This beam, one of 12 a year, spans two gantry columns 4200 mm apart and carries a robot carriage that brings 13 kN anywhere along a 2.5 m stretch near the middle. From mid-length and mid-section, it rests on seats 430 mm long at ±2100, and rails run along its inner face at 100 above and below the middle, with a toothed rack between; cables rise from the rear column at +2100 through 110 mm openings. On top, a cable tray takes M6 screws at ±74 across and ±240, ±990 and ±1740 along, and a chain end at -342 and a cable clamp at +2030 take two each, 96 apart, while on the outer face switch flags at -1105 and +1490 take M6 screws 44 apart, 68 above the middle.

Stiffness under a moving carriage decides the section. A 300 x 300 x 8 tube in S355 sags 13,000 x 4200³ / (48EI) = 0.75 mm with hinged ends. Its flat side also has room for two rails 200 mm apart and the rack between them.

It is sawn to 4708 mm, which leaves 39 mm beyond each seat for the weld. Holes and threads are made in a jig, as there are many and they must suit bought parts.

The 8 mm wall takes the M6 threads directly, 1.3 diameters deep, so tray, chain, clamp and flags need no bosses. The cable opening goes through both top and bottom at the rear; the front end has one in the bottom only. Two 80 mm hand holes in each side sit 20 mm below the middle, where they miss both rails and the rack.

CAD program (OpenSCAD, mm):

```openscad
// Near beam.

$fn = 96;
eps = 0.01;

FRONT = -1;
REAR = 1;

// rotations that turn +z into the direction of a hole
OUT = [0, 90, 0];
IN = [0, -90, 0];
UP = [0, 0, 0];
DOWN = [180, 0, 0];

function grid(pitch_x, pitch_y, count_x = 2, count_y = 2, centre = [0, 0]) =
    [for (i = [0 : count_x - 1], j = [0 : count_y - 1])
        centre + [(i - (count_x - 1) / 2) * pitch_x, (j - (count_y - 1) / 2) * pitch_y]];

SPAN_Y = 4200;
COLUMN_Y = SPAN_Y / 2;
BEAM_TUBE = [300, 300, 8, 20];  // w, h, wall, r
RISER_HOLE = 110;  // for the cables, through beam, seat and cap
BEAM_GUSSET_Y = 205;
BEAM_LENGTH = 4708;
BEAM_HOLE = 80;
BEAM_HOLES = grid(2000, 0, 2, 1, [0, -20]);
STOP_PLATE = [135, 230, 20];  // out, high, t
ABSORBER_REACH = 85;
ABSORBER_NUT_T = 10;
ABSORBER_STAND = ABSORBER_NUT_T + ABSORBER_REACH;
CARRIAGE_FRONT = -600;
CARRIAGE_REAR = 480;
STOP_FACE = COLUMN_Y - BEAM_GUSSET_Y - STOP_PLATE[2] / 2;
Y_RANGE = [ABSORBER_STAND - STOP_FACE - CARRIAGE_FRONT, STOP_FACE - ABSORBER_STAND - CARRIAGE_REAR];
TRAY = [184, 1980, 3];  // x, y, t
TRAY_SCREWS = grid(148, 750, 2, 3);
CHAIN_R = 150;
CHAIN_LINKS = [11, 6, 10];
CHAIN_PITCH = 2 * CHAIN_R * sin(90 / CHAIN_LINKS[1]);
CHAIN_Y = -1246;
CHAIN_END_SCREWS = grid(96, 0, 2, 1, [0, 50]);
FIXED_END_Y = CHAIN_Y + CHAIN_LINKS[0] * CHAIN_PITCH;
FIXED_END_SCREWS = [for (p = CHAIN_END_SCREWS) [p.x, FIXED_END_Y + p.y]];
RISER_CLAMP_Y = 2030;
RISER_CLAMP_SCREWS = [for (p = CHAIN_END_SCREWS) [p.x, RISER_CLAMP_Y]];
BEAM_TOP_SCREWS = [for (p = TRAY_SCREWS, k = [-1, 1]) [p.x, p.y + k * TRAY.y / 2]];
SENSOR_FACE = 105;
SENSOR_BRACKET_Y = 50;
Y_SENSORS = [-165, 0, 165];
FLAG = [100, 90, 5];  // x, y, t
FLAG_GAP = 5;
FLAG_SCREWS = grid(44, 0, 2, 1, [0, -32]);
FLAG_TOP = SENSOR_FACE - FLAG_GAP;
FLAG_OVERRUN = 10;  // a limit trips 80 before the absorber, and stays over its flag until the carriage is there
LIMIT_FLAGS = [for (i = [0, 1])
    Y_RANGE[i] + SENSOR_BRACKET_Y + Y_SENSORS[i + 1] - [FRONT, REAR][i] * (FLAG.y / 2 - FLAG_OVERRUN)];
BEAM_FLAG_SCREWS = [for (y = LIMIT_FLAGS, p = FLAG_SCREWS) [y + p.x, FLAG_TOP + p.y]];

module rounded_rectangle(w, h, r) {
    offset(r = r)
        square([w - 2 * r, h - 2 * r], center = true);
}

module hollow(w, h, wall, r) {
    difference() {
        rounded_rectangle(w, h, r);
        rounded_rectangle(w - 2 * wall, h - 2 * wall, r - wall);
    }
}

module wall_holes(d, mouths, way, wall) {
    for (mouth = mouths)
        translate(mouth)
            rotate(way)
                translate([0, 0, -eps])
                    cylinder(d = d, h = wall + 1 + eps);
}

half = BEAM_TUBE[0] / 2;
top = BEAM_TUBE[1] / 2;
wall = BEAM_TUBE[2];

difference() {
    rotate([90, 0, 0])
        linear_extrude(height = BEAM_LENGTH, center = true)
            hollow(BEAM_TUBE[0], BEAM_TUBE[1], wall, BEAM_TUBE[3]);

    for (k = [-1, 1])
        wall_holes(BEAM_HOLE, [for (p = BEAM_HOLES) [k * half, p.x, p.y]], k < 0 ? OUT : IN, wall);
    wall_holes(RISER_HOLE, [for (k = [FRONT, REAR]) [0, k * COLUMN_Y, -top]], UP, wall);
    wall_holes(RISER_HOLE, [[0, COLUMN_Y, top]], DOWN, wall);
    wall_holes(6, [for (p = concat(BEAM_TOP_SCREWS, FIXED_END_SCREWS, RISER_CLAMP_SCREWS)) [p.x, p.y, top]], DOWN, wall);
    wall_holes(6, [for (p = BEAM_FLAG_SCREWS) [-half, p.x, p.y]], OUT, wall);
}
```
